This column carries a bench arm's turning waist and houses its drive. Heights are from the plinth, x points forward, angles run from x.

- Foot: round pocket, 146.1 mm, floor at 10; six M5 screws from below, circle 137, first at 30°.
- Bearing, 95 outside, on a face at 104; eight M4, circle 83, from 0°.
- Drive, hung from a face at 92: spigot 64.95, with an O-ring that seals in the bore; four M4, circle 82, from 22.5°; it needs radius 47 down to the foot.
- Turret: underside at 124, diameter 150.
- Four flat cables, 14 wide, coil on edge above 107, out to radius 71.5. They rise at y = -66 in a rubber clamp for a 28 x 8 slot, 95 to 105 high.
- A cable guide, 7 wide, circles at radius 60, its foot at 105.5.
- Rear sockets on a flat at x = -70: tapped hole M16 x 1 at 34; 22 mm hole at 64 with four M3, 23 square.
- Home mark at -135°.
- Load: 14 kg, 40 N m any way. Two a year.

Everything here is round about one axis, so I turn it from thick 6061 tube and mill the slot, track, flat and bolt circles.

The wall runs from radius 64 to 73. The foot's M5 threads lie in its middle, with 2 mm of metal on each side. The bore leaves 17 mm round the drive for plug and leads.

A 12 mm deck between the faces at 92 and 104 carries the drive below and the bearing above, and the drive's four threads lie between the bearing's eight. At 40 N m the hardest-pulled bearing screw takes 4 x 40 / (8 x 0.083) = 240 N, which is little for an M4.

The cable chamber at radius 71.5 would leave a wall of only 1.5 mm. A band of radius 76, from 92 to 116 high, makes that 4.5 mm over most of its height. The guide's track is 8 mm wide and 1.5 deep, for 0.5 mm of play each side. The rear flat leaves 6 mm of wall for the sockets.

The part in build123d (millimetres):

```python
"""Base column."""

import math
from build123d import *

PRESS = 0.01  # comes off the seat's diameter: the drive's spigot, 64.95, slides into 64.99
BEARINGS = {"6800": (10, 19, 5), "6802": (15, 24, 5), "6902": (15, 28, 7), "6803": (17, 26, 5), "6804": (20, 32, 7), "6810": (50, 65, 7)}
BORE_R = {size: (outside - PRESS) / 2 for size, (_, outside, _) in BEARINGS.items()}
FOOT_SEAT = 10
COLUMN_R, COLUMN_BORE_R, COLUMN_TOP, COLUMN_PCD = 73, 64, 122, 137
BAND_R, BAND_Z = 76, (92, 116)
DECK_Z, RING_Z = 92, 104  # the drive hangs under the deck, the bearing lies on it
RING_OD = 95
RING_PITCH = 66
RING_PCO = 83
CHAMBER_R = 71.5
CHAMBER_Z = RING_Z + 3
LOOP_GUIDE_R = 60
LOOP_TRACK_W = 8
LOOP_TRACK_DEPTH = 1.5
DECK_SLOT_R = 66
DECK_SLOT_Z = 78
CABLE_SLOT_W = 8
SLOT_RUN = 20
SOCKET_FLAT, SOCKET_Z, SOCKET_PAD, POWER_HOLE, POWER_SCREWS = 70, (34, 64), (20, 82), 22, 23  # feedback below, power above
TICK_W = 1
TICK_DEPTH = 0.4
TICK_L = 5
RIM_TICK_L = 3.5
WAIST_TICK = -135
DRIVE_PCD = 82
UP, DOWN = (Align.CENTER, Align.CENTER, Align.MIN), (Align.CENTER, Align.CENTER, Align.MAX)
CUT = Mode.SUBTRACT


def polar(r, angle):
    return r * math.cos(math.radians(angle)), r * math.sin(math.radians(angle))


def chamfered(points):
    """Corners (r, z) of a turned section; a third figure breaks that corner."""
    out = []
    for before, p, after in zip(points[-1:] + points, points, points[1:] + points[:1]):
        here = Vector(p[:2])
        out += [tuple(here + (Vector(q[:2]) - here).normalized() * p[2])[:2] for q in (before, after)] if len(p) > 2 else [p]
    return out


def half_section(points):
    with BuildSketch(Plane.XZ) as section:
        with BuildLine():
            Polyline(chamfered(points), close=True)
        make_face()
    return section.sketch


def tick_line(r, angle, x=0):
    """The ends of a tick that runs outward from this radius, about an axis at x."""
    return [tuple(Vector(x, 0) + polar(end, angle))[:2] for end in (r, r + TICK_L)]


def rim_tick_line(r, angle):
    """The cutter's way in to a tick on a round rim."""
    return tick_line(r + TICK_W / 2 - TICK_DEPTH, angle)[::-1]


def rim_tick(r, angle, z):
    with BuildPart() as tick:
        with Locations((*rim_tick_line(r, angle)[1], z)):
            Cylinder(TICK_W / 2, RIM_TICK_L, align=UP)
    return tick.part


SEAT_R = BORE_R["6810"]
COLUMN_SECTION = [(COLUMN_BORE_R, FOOT_SEAT, 0.5), (COLUMN_R, FOOT_SEAT, 0.5), (COLUMN_R, BAND_Z[0]), (BAND_R, BAND_Z[0], 1.5), (BAND_R, BAND_Z[1], 1.5), (COLUMN_R, BAND_Z[1]),
                  (COLUMN_R, COLUMN_TOP, 0.3), (CHAMBER_R, COLUMN_TOP, 0.3), (CHAMBER_R, CHAMBER_Z), (RING_OD / 2, CHAMBER_Z, 0.5), (RING_OD / 2, RING_Z),
                  (RING_PITCH / 2 + 3, RING_Z), (RING_PITCH / 2 + 3, RING_Z - 2), (SEAT_R, RING_Z - 2), (SEAT_R, DECK_Z, 0.5), (COLUMN_BORE_R, DECK_Z)]

with BuildPart() as column:
    revolve(half_section(COLUMN_SECTION), Axis.Z)
    with Locations((0, 0, RING_Z)):
        with PolarLocations(RING_PCO / 2, 8):
            Hole(2, RING_Z - DECK_Z)
        with PolarLocations(DRIVE_PCD / 2, 4, 22.5):
            Hole(2, RING_Z - DECK_Z)
    with BuildSketch(Plane.XY.offset(DECK_SLOT_Z)):
        with Locations((0, -DECK_SLOT_R)):
            SlotCenterToCenter(SLOT_RUN, CABLE_SLOT_W)
    extrude(amount=COLUMN_TOP - DECK_SLOT_Z, mode=CUT)
    with BuildSketch(Plane.XY.offset(CHAMBER_Z)):
        Circle(LOOP_GUIDE_R + LOOP_TRACK_W / 2)
        Circle(LOOP_GUIDE_R - LOOP_TRACK_W / 2, mode=CUT)
    extrude(amount=-LOOP_TRACK_DEPTH, mode=CUT)
    add(rim_tick(COLUMN_R, WAIST_TICK, COLUMN_TOP - RIM_TICK_L), mode=CUT)
    with Locations((0, 0, FOOT_SEAT)):
        with PolarLocations(COLUMN_PCD / 2, 6, 30):
            Hole(2.5, 17)
    with Locations(Plane.YZ.offset(-SOCKET_FLAT)):
        with Locations((0, sum(SOCKET_PAD) / 2)):
            Box(2 * COLUMN_R, SOCKET_PAD[1] - SOCKET_PAD[0], COLUMN_R, align=DOWN, mode=CUT)
        with Locations((0, SOCKET_Z[0])):
            Hole(8, 8)
        with Locations((0, SOCKET_Z[1])):
            Hole(POWER_HOLE / 2, 8)
            with GridLocations(POWER_SCREWS, POWER_SCREWS, 2, 2):
                Hole(1.5, 8)

result = column.part
```
